A squeegee behind our cleaning robot is kept from sinking by two small wheels. Each needs a support down from the squeegee's roof, a flat stainless plate 56 mm above the floor.

The wheel is 50 mm in diameter and runs on a shoulder screw with an M6 end, held by a nut. Its axis is 29 mm above the floor as built, and a mechanic must be able to set it 3 mm higher or lower to suit the rubber. The wheel's middle runs 13.5 mm outside the support's middle. Along the roof you have 43 mm. Sideways the roof ends 3 mm outside the support's middle, so the wheel stands beside it and not under it.

Load per wheel is 50 N down, and as much sideways at the floor when the squeegee swings. Wet, with grit and detergent. That makes 200 a year for 100 robots.

The side push governs. At the floor, with the wheel set lowest, it acts 27 + 3 + 25 = 55 mm below the roof: 50 × 55 = 2.8 Nm, and the wheel's offset adds 50 × 13.5 = 0.7 Nm. A 4 mm plate, 36 mm wide at the roof, has a modulus of 96 mm³ and sees 36 MPa, and about 40 beside its slot.

So a flat lug of stainless 304 does, cut on the laser and welded to the roof of the same family of steel. It needs no bend.

The height setting is an upright slot, 6.4 mm wide and 12.4 mm high, which gives the M6 screw 3 mm each way. Below the slot 7.8 mm of steel remain.

The lug narrows downward and ends 14 mm below the axis with 10 mm corners. That keeps it behind the 25 mm radius of the wheel and 15 mm off the floor as built. Once the rubber has bent 4 mm and the wheel carries, 11 mm remain, or 8 mm with the wheel set highest. The wheel still reaches below and ahead of the lug's end, so it does not catch on sills before the wheel does.

The model, in CadQuery:

```python
"""Trail lug: the support of one wheel. The origin lies on the wheel's axis as built, 29 mm above the floor; y points up, and z runs through the plate's thickness."""

import cadquery as cq

BLADE_HIGH = 56
TRAIL_SLOT = (6.4, 12.4)
TRAIL_T = 4
TRAIL_WHEEL = (50, 19.5)
TRAIL_Z = TRAIL_WHEEL[0] / 2 + 4

high = BLADE_HIGH - TRAIL_Z
slot = cq.Workplane("XY").slot2D(TRAIL_SLOT[1], TRAIL_SLOT[0], 90).extrude(TRAIL_T)

result = (
    cq.Workplane("XY")
    .polyline([(-18, high), (-11, -14), (11, -14), (18, high)])
    .close()
    .extrude(TRAIL_T)
    .edges("|Z")
    .edges("<Y")
    .fillet(10)
    .cut(slot)
)
```
